Between two metal cheeks on top of the exoskeleton's back unit we need a bar by which the empty frame is lifted and hung on a hook. The cheeks' inner faces are 197 mm apart. Each is 5 mm thick there, with a 4.5 mm hole on the common axis, and an M4 × 12 button screw comes through it from outside.

The frame weighs 23 kg; reckon with a snatch of 2 g, and with the hook in the middle. The battery lid's edge passes 16 mm from the bar's axis, and hook or fingers must get in between. Rain, gloves, 60 a year.

The load is 23 × 9.81 × 2 = 451 N. With a hook in the middle and free ends, that bends the bar with 451 × 197/4 = 22 N·m. Room pulls the other way, since every millimetre of thickness is lost to the fingers.

A round bar of 8 mm has 50 mm³ and sees 440 MPa. 7075-T6 just bears that, at about 500 MPa of yield; 6061 would bend. The screwed ends help, but I don't count on them. The gap to the lid is then 12 mm: enough for a hook, but some 8 mm short for gloved fingers, which are about 20 mm thick. No thinner bar mends that, with the axis only 16 mm from the lid. I therefore ask the cheeks' designer to set their holes for the bar 13 mm farther from the lid, up and forward, so that the axis passes its edge at 29 mm. That leaves a gap of 25 mm. The bar suits either place, as the cheeks stay 197 mm apart.

So it is plain 8 mm bar stock, sawn to 197 mm, faced, and tapped M4 at both ends, 9 mm deep. The screws use 7 mm of that and draw the cheeks against the bar's ends. It is anodised against the weather.

CAD program (CadQuery, mm):

```python
"""Handle bar."""

import cadquery as cq

PITCH = {3: 0.5, 4: 0.7, 5: 0.8, 6: 1, 8: 1.25, 10: 1.5}
SHOULDER_Z = 97
HANDLE_D = 8
HANDLE_T = 8
HANDLE_ARM_T = 5


def tapped(body, face, m, depth):
    """Blind threads, drilled three pitches deeper."""
    return (
        body.faces(face)
        .workplane(origin=(0, 0, 0))
        .cboreHole(round(m - PITCH[m], 1), m, depth, depth + 3 * PITCH[m])
    )


HANDLE_Z = SHOULDER_Z + HANDLE_T / 2
HANDLE_END = HANDLE_Z - HANDLE_ARM_T / 2

result = cq.Workplane("XY").circle(HANDLE_D / 2).extrude(HANDLE_END, both=True)
for face in ("<Z", ">Z"):
    result = tapped(result, face, 4, 9)
```
